Two parallel steel beams carry a robot's arm, and their rear ends must be joined so that the frame stays square while it is welded, stress-relieved and machined. In service a carriage plate underneath also holds the beams, so the load here is light.

Each beam is a hollow section 60 wide and 120 high, with an 8 mm wall and 12 mm outside corners. They stand 380 apart, centre to centre, and their ends are flush. Between them a motor plate comes within 2 mm of the plane of the ends. A sheet hood lies across the frame at the level of the beams' top faces and must not touch the joint. The place is indoors, with oil mist. One per robot, 120 robots a year.

With 2 mm between the motor plate and the end plane, a crossbar between the beams is ruled out. The joint has to lie on the ends, so I use one flat plate across both. It also closes the open tubes against oil mist.

The plate is 440 mm wide, which is the width over both beams. It is 119 mm high and flush with their undersides, so its top edge stays 1 mm below the hood. The 12 mm corners follow the tubes' own corners, and the weld can run round them with a step of only 1 mm, at the top. The bead on that step would stand up against the hood, so it is ground down to just below the beams' top faces before painting. The load is light, and the welds on the other three sides of each tube stay whole.

It is 15 mm S235, laser-cut, with no holes or bends. Thick plate keeps its shape beside the 8 mm tube walls during welding. Paint follows welding.

The model, in OpenSCAD:

```openscad
// Rear tie.

$fn = 96;

PLATE = 15;
KICK_BEAM = [60, 120];
KICK_GAUGE = 380;
KICK_CORNER = 12;
KICK_W = KICK_GAUGE + KICK_BEAM[0];
TIE_H = 119;

module rounded_rectangle(width, height, radius) {
    offset(r = radius)
        square([width - 2 * radius, height - 2 * radius], center = true);
}

translate([0, TIE_H / 2, 0])
    linear_extrude(height = PLATE)
        rounded_rectangle(KICK_W, TIE_H, KICK_CORNER);
```
